A fighting robot's leg hangs from a servo that swings it sideways. One such piece joins the servo's hub to the hip base below; a second does so at the idler hub behind.

Datum: the hub's face on its axis; y up, z away from the servo, in mm.
- Hub: disc 20, eight M2 threads on a 14 circle, spigot 9 x 1.
- Hip base: its top is at y -21.5, it is 10 thick and 43 wide, and a notch 24.2 wide is open toward z. The notch's floor is level with the hub's face. A tapping screw enters it at y -25.5. At the driven hub, two 2.5 pins stand 2.8 out of it at x ±8.5, y -25.5.
- The thigh swings up underneath; at its limit its surface rises from y -30.8 at z 0 to y -29.7 at z 4.
- Torque at stall: 5.5 N m.
- Eight a year, all alike.

5.5 N m has to get from a 20 mm disc into the base without relying on friction. The lug is a 4 mm plate with a round head of 11 mm radius, widening to 42 mm where its shoulders stand on the base. A tongue fills the notch. Torque passes through one shoulder and the far pin, 29.5 mm apart: 5.5 / 0.0295 = 186 N.

All eight hub holes are drilled to 2.05 mm, so whatever is put in them bears on its hole. The pin holes are blind. At the idler they stay empty, and one shape serves both ends.

The tongue's lower edge is bevelled, and clears the raised thigh by 1 mm. A raised boss round the tapping screw is open downward. It is 1.2 mm high and the screw's head 2.4 mm, so it guards the head's side against a glancing blow, while the crown stands 1.2 mm proud.

Printed in PETG, flat and solid, on the face that meets the hub: the load then runs along the layers.

The model, in CadQuery:

```python
"""Hip lug. The hip roll's torque passes by one shoulder and the far dowel: 190 N at stall."""

import math
import cadquery as cq

HIP_DROP = 54  # hip roll to hip pitch
HIP_AHEAD = 5  # the hip pitch axis lies forward, so that the thigh folds far enough for getting up
LIMITS = {
    "waist": (-90, 90),
    "shoulder pitch": (-135, 135),
    "shoulder roll": (-10, 150),
    "elbow": (-100, 100),
    "hip roll": (-10, 60),
    "hip pitch": (-45, 105),
    "knee": (0, 120),
    "ankle pitch": (-60, 60),
    "ankle roll": (-35, 35),
}
SERVO_W = 32
SERVO_H = 32.5
HUB_RISE = 4.75
PILOT_D = 9
HUB_CIRCLE, HUB_HOLES = 14, 8
HUB_FACE = SERVO_H / 2 + HUB_RISE
WALL = 2
PLAY = 0.25  # a side, in printed pockets
M2_FIT = 2.05  # drilled in a jig where a print takes a servo's torque: the screws bear on their holes, and need no friction
DOWEL_HOLE = 2.55
DOWEL_ROOM = 0.2
TAP_FREE = 3.2
TAP_SEAT = 6.2
PRINTED_BORE = PILOT_D + 0.4
LEAD_IN = 0.4
BASE_TOP, BASE_T = -21.5, 10  # hip base, under the hip roll axis
BASE_SHOULDER = 21.5  # half width of its front
LUG_T, LUG_R, LUG_TONGUE = 4, 11, 24
LUG_SCREW_Z, LUG_BOSS = -25.5, (17, 13, 1.2)  # the screw in the tongue, and the bevelled boss round it
LUG_DOWELS, LUG_DOWEL_IN = [(-8.5, LUG_SCREW_Z), (8.5, LUG_SCREW_Z)], 2.8  # blind, from behind
THIGH_END = SERVO_W / 2 + PLAY + WALL  # half depth round the servos


def hub_seat(part, plane, lead_in=LEAD_IN, seat=PRINTED_BORE, hole=M2_FIT):
    """The pattern of a servo hub through a cheek; the plane is the face that lies on the hub and looks at it."""
    return (
        part.copyWorkplane(cq.Workplane(plane))
        .pushPoints([(0, 0)])
        .cskHole(seat, seat + 2 * lead_in, 90)
        .polarArray(HUB_CIRCLE / 2, 0, 360, HUB_HOLES)
        .hole(hole)
    )


HUB_SIDE = cq.Plane(origin=(0, 0, 0), xDir=(1, 0, 0), normal=(0, 0, -1))  # lugs and cheeks lie on their hub at z = 0
BASE_MIDDLE = BASE_TOP - BASE_T / 2


def thigh_room():
    """Seen from the side, what the thigh's front sweeps under the hip base at the end of its range, with 1 to spare."""
    over, reach = LIMITS["hip pitch"][1] - 90, 40
    return (
        cq.Workplane(cq.Plane(origin=(0, 0, -HUB_FACE), xDir=(0, 0, -1), normal=(1, 0, 0)))
        .transformed(rotate=(0, 0, -over), offset=(-HIP_AHEAD, -HIP_DROP, 0))
        .moveTo(-reach / 2, THIGH_END + 1 - reach / 2)
        .rect(reach, reach)
    )


def tapered_lug(half_width, foot):
    """Outline from a round head about the origin down to a foot at y = foot."""
    reach = math.hypot(half_width, foot)
    touch = math.atan2(foot, half_width) + math.acos(LUG_R / reach)
    x, y = LUG_R * math.cos(touch), LUG_R * math.sin(touch)
    return (
        cq.Workplane("XY")
        .moveTo(half_width, foot)
        .lineTo(x, y)
        .threePointArc((0, LUG_R), (-x, y))
        .lineTo(-half_width, foot)
        .close()
    )


width, height, rise = LUG_BOSS
tongue = cq.Workplane("XY").center(0, BASE_MIDDLE).rect(LUG_TONGUE, BASE_T).extrude(LUG_T)
boss = (
    cq.Workplane("XY", origin=(0, LUG_SCREW_Z + 1.5, LUG_T))
    .rect(width, height)
    .extrude(rise, taper=70)
)
# seat of the head, open downward
head_seat = (
    cq.Workplane("XY", origin=(0, LUG_SCREW_Z - BASE_T / 2, LUG_T))
    .slot2D(BASE_T + TAP_SEAT, TAP_SEAT, 90)
    .extrude(rise)
)

lug = (
    tapered_lug(BASE_SHOULDER - 0.5, BASE_TOP)
    .extrude(LUG_T)
    .union(tongue)
    .faces(">Z")
    .edges()
    .chamfer(0.6)
    .faces("<Z")
    .edges("|Y")
    .chamfer(LEAD_IN)
    .union(boss)
    .cut(head_seat)
    .cut(thigh_room().extrude(LUG_TONGUE, both=True))
)
lug = (
    hub_seat(lug, HUB_SIDE)
    .pushPoints([(0, -LUG_SCREW_Z)])
    .hole(TAP_FREE)
    .pushPoints([(x, -z) for x, z in LUG_DOWELS])
    .cskHole(DOWEL_HOLE, DOWEL_HOLE + 2 * 0.3, 90, LUG_DOWEL_IN + DOWEL_ROOM)
)

result = lug
```
